A row of refrigerant valves hangs in 7.94 mm copper tube, 89 mm above the top of a chiller's steel base. It needs support at two places, by the same part: 3,000 a year.

At each place a nylon P-clip, 10 mm wide with a 1.2 mm band, goes round the tube. Its M4 screw is driven from above, 12 mm from the tube's axis on the compressor's side. Take the clip's middle as datum. At the tighter place the tube is bare for only 12 mm to either side. Beyond that come brazed sockets of 10.3 mm, then valve bodies that reach down to 63 mm above the base.

Across the tube there is room for 25 mm on one side and 40 mm towards the compressor. The valves weigh 0.75 kg together; let one stand bear all of it, 7.4 N, in any direction. The parts nearby are cold and may drip.

The support has to fit between two sockets that are 24 mm apart, yet stand firmly on the base. A strip bent into a Z does both. Its top is narrow along the tube, with 1.2 mm left to one socket and 2 mm to the other. Its foot runs the opposite way, under the valve, where there is height to spare.

It is 1.5 mm galvanised sheet, laser-cut and bent twice, and it stays unpainted. Drips won't rust its faces.

The top lies 1.2 mm under the tube, exactly the clip's band, so tightening the clip doesn't pull the row down. A 5.4 mm hole takes a clinch nut, because M4 won't hold in this sheet.

The strip is 40 mm wide. The worst push is along the row: 7.4 N × 88 mm / 11.9 mm³ = 55 MPa across the foot's two rivet holes, well below the steel's yield. Two rivets, 24 mm apart, hold the foot and keep it from turning.

The model, in FreeCAD:

```python
"""Valve stand. The origin is the chiller's, on the floor under the middle of its rear; the clip's middle is at (36, 128, 162), and +y points towards the compressor."""

import FreeCAD as App
import Part
from FreeCAD import Vector

FORE = Vector(0, 1, 0)
FRAME = 1.5  # sheet: frames; bent at a radius of its thickness
DECK = 73
CLINCH_HOLE = 5.4
CLIP = 1.2
LINE = (7.94, 0.7)
SOCKET = 8
NIPPLE = 40
GAS_Y = 128
LOW_Z = 162
EVAPORATOR_MOUTH = -110
JOINT = NIPPLE - 2 * SOCKET  # bare tube between two sockets: room for a wet rag, a cutter or a clip
TEE_L = 30
EXPANSION_L = 56
TEE_X = EVAPORATOR_MOUTH + JOINT + TEE_L / 2
EXPANSION_X = TEE_X + JOINT + (TEE_L + EXPANSION_L) / 2
VALVE_STAND_X, CLIP_REACH = EXPANSION_X + (EXPANSION_L + JOINT) / 2, 12


def holes(sheet, places, d):
    """Holes through the sheets that lie under fasteners."""
    return sheet.cut([Part.makeCylinder(d / 2, 9, place - Vector(0, 0, 4.5)) for place in places])


def bent(points, t, span):
    """Sheet folded twice, up and then level, along a middle line in XZ, over a span along y."""
    (x0, z0), (x1, _), (_, z1), (x2, _) = points
    h = t / 2
    outline = [(x0, z0 - h), (x1 + h, z0 - h), (x1 + h, z1 - h), (x2, z1 - h),
               (x2, z1 + h), (x1 - h, z1 + h), (x1 - h, z0 + h), (x0, z0 + h)]
    corners = [Vector(px, min(span), pz) for px, pz in outline]
    length = max(span) - min(span)
    sheet = Part.Face(Part.makePolygon(corners + corners[:1])).extrude(FORE * length)
    for radius, bends in ((t, (2, 6)), (2 * t, (1, 5))):
        middles = [corners[k] + FORE * (length / 2) for k in bends]
        edges = [e for e in sheet.Edges if any(e.CenterOfMass.distanceToPoint(m) < 0.001 for m in middles)]
        sheet = sheet.makeFillet(radius, edges)
    return sheet


x, foot, top = VALVE_STAND_X, DECK + FRAME / 2, LOW_Z - LINE[0] / 2 - CLIP - FRAME / 2
VALVE_RIVETS = [Vector(x - 24, GAS_Y + y, foot) for y in (-7, 17)]

stand = bent([(x - 34, foot), (x - 10, foot), (x - 10, top), (x + 10, top)], FRAME, (GAS_Y - 15, GAS_Y + 25))
stand = holes(stand, [Vector(x, GAS_Y + CLIP_REACH, top)], CLINCH_HOLE)
stand = holes(stand, VALVE_RIVETS, 4.1)

result = stand
Part.show(result)
```
